An air table floats panels on a film of air. Please design the bottom and rear of its air chamber. The datum is the top's left rear corner; the top is 1950 × 625 mm.

- A separate 3 mm rim closes the left, front and right, flush with the top's edges. Its front corners have outer radii of 60 mm (left) and 28 mm (right).
- The top lies on bars 40 mm high and 20 mm wide, centred 172.5, 452.5 and 606 mm from the rear edge.
- A steel box tube below, 25 to 225 mm from the rear edge, feeds air through 50 mm holes at x = 400, 1000 and 1830, all 100 mm from that edge.
- Three lugs at the rear, at x = 52, 750 and 1650, hold the table up. Each pulls rearward with 3 kN, 18 mm below the top's underside. A stiff bar backs them from inside.

The chamber holds 15 mbar and mustn't leak. One per table, 100 a year.

Air and the lugs' pull both favour one sheet for floor and rear wall: the joint that is loaded most becomes a bend and not a weld. The sheet is 3 mm S235, laser-cut and folded once, with the wall 43 mm high overall. That brings it up to the top's underside.

Between the bars the floor spans 260 mm. At 15 mbar a 1 mm strip sees 0.0015 × 260²/8 = 12.7 N mm; over 1.5 mm³ that is 8.5 MPa.

The floor is 3 mm smaller than the top at the left, front and right, so it fits inside the rim. Its front corners have radii of 57 and 25 mm to match. The three air holes are 70 mm across. Round each 50 mm hole in the tube this leaves a 10 mm ledge, where the joint can be welded tight and small errors of position don't choke the air.

CAD program (FreeCAD, mm):

```python
"""Tray floor. x runs to the right and y to the rear from the top's left rear corner; z runs up from the workshop's floor, 950 below the top's upper face."""

import math
import FreeCAD as App
import Part
from FreeCAD import Vector


def size(span):
    return abs(span[1] - span[0])


def inset(span, by):
    return span[0] + by, span[1] - by


def grid(us, vs):
    return [(u, v) for u in us for v in vs]


def point(axis, at, level):
    """The point at (u, v) across an axis: (y, z) for x, (x, y) for z."""
    return Vector(*{"x": (level, *at), "z": (*at, level)}[axis])


WORK_Z = 950
TABLE_X, TABLE_Y, TABLE_Z, TABLE_CORNERS = (0, 1950), (-625, 0), (938, WORK_Z), (60, 28)
TRAY_T = 3
TRAY_Z = 895


def outline(axis, corners, level):
    """A face through corners (u, v), or (u, v, radius) where one is rounded."""
    points = [point(axis, corner[:2], level) for corner in corners]
    bends = []
    for k, corner in enumerate(corners):
        p = points[k]
        if len(corner) == 2:
            bends.append((p, None, p))
            continue
        radius = corner[2]
        back = (points[k - 1] - p).normalize()
        ahead = (points[(k + 1) % len(points)] - p).normalize()
        half = back.getAngle(ahead) / 2
        reach = radius / math.tan(half)
        middle = p + (back + ahead).normalize() * (radius / math.sin(half) - radius)
        bends.append((p + back * reach, middle, p + ahead * reach))
    edges = []
    for k, (start, middle, end) in enumerate(bends):
        edges.append(Part.LineSegment(bends[k - 1][2], start).toShape())
        if middle is not None:
            edges.append(Part.Arc(start, middle, end).toShape())
    return Part.Face(Part.Wire(edges))


def prism(axis, corners, span):
    return outline(axis, corners, span[0]).extrude(point(axis, (0, 0), size(span)))


def holes(d, places, span):
    return [Part.makeCylinder(d / 2, size(span), Vector(x, y, span[0])) for x, y in places]


FLOOR_Z, TRAY_X = (TRAY_Z, TRAY_Z + TRAY_T), inset(TABLE_X, TRAY_T)


def table_outline(less):
    (x0, x1), (y0, y1) = inset(TABLE_X, less), inset(TABLE_Y, less)
    return [(x0, y1), (x0, y0, TABLE_CORNERS[0] - less), (x1, y0, TABLE_CORNERS[1] - less), (x1, y1)]


def make_tray_floor():
    rear, top = TABLE_Y[1], TABLE_Z[0]
    fold = prism("x", [
        (rear - 60, FLOOR_Z[0]),
        (rear, FLOOR_Z[0], 3 + TRAY_T),
        (rear, top),
        (rear - TRAY_T, top),
        (rear - TRAY_T, FLOOR_Z[1], 3),
        (rear - 60, FLOOR_Z[1]),
    ], TRAY_X)
    plate = prism("z", [(TRAY_X[0], -30)] + table_outline(TRAY_T)[1:3] + [(TRAY_X[1], -30)], FLOOR_Z)
    floor = fold.fuse(plate).removeSplitter()
    return floor.cut(holes(70, SPINE_PORTS, FLOOR_Z))


SPINE_PORTS = grid((400, 1000, 1830), [-100])

result = make_tray_floor()
Part.show(result)
```
